Please design the post that holds a drone's arm above its lower deck. The two faces it stands between are 38 mm apart. An M3 screw comes in from each end on the post's axis, 6 mm deep from below and 5 mm from above. The nearest neighbour is the battery, whose side can come within 4 mm of the axis; leg plates stand 7.5 mm away on two other sides. A hard landing may send 95 N along the post, on top of the screws' clamping. The aircraft flies outdoors in dry weather and every gram counts. We build 2,000 aircraft a year with four of these posts in each.

A round post from 6 mm bar leaves 1 mm to the widest battery; 8 mm would touch it. Around an M3 thread, 6 mm leaves a 1.5 mm wall and about 21 mm² of metal, so 95 N adds only 4.5 MPa.

6061-T6 aluminium turns cleanly, weighs a third of steel and takes an anodised finish for outdoor use. The length is 38 mm between square ends, each with a 0.3 mm chamfer. Each end is threaded 8 mm deep, 2 mm or more beyond its screw, so neither screw bottoms before it clamps. The drill runs 2 mm past the full thread to leave room for the tap. The middle stays solid, which saves drilling right through.

The model, in CadQuery:

```python
"""Arm spacer."""

import cadquery as cq

PLATE_T = 2
LOWER_Z, ARM_Z = 50.5, 90.5  # undersides
BAY_Z = LOWER_Z + PLATE_T
SPACER_D = 6
SPACER_TAP = 8

d = SPACER_D
length = ARM_Z - BAY_Z

hole = (
    cq.Workplane("XZ")
    .polyline([(0, 0), (1.5, 0), (1.5, SPACER_TAP), (1.25, SPACER_TAP), (1.25, SPACER_TAP + 2), (0, SPACER_TAP + 2.75)])
    .close()
    .revolve(360, (0, 0), (0, 1))
)

result = (
    cq.Workplane("XY")
    .circle(d / 2)
    .extrude(length)
    .edges("%CIRCLE")
    .chamfer(0.3)
    .cut(hole)
    .cut(hole.rotate((0, 0, 0), (1, 0, 0), 180).translate((0, 0, length)))
)
```
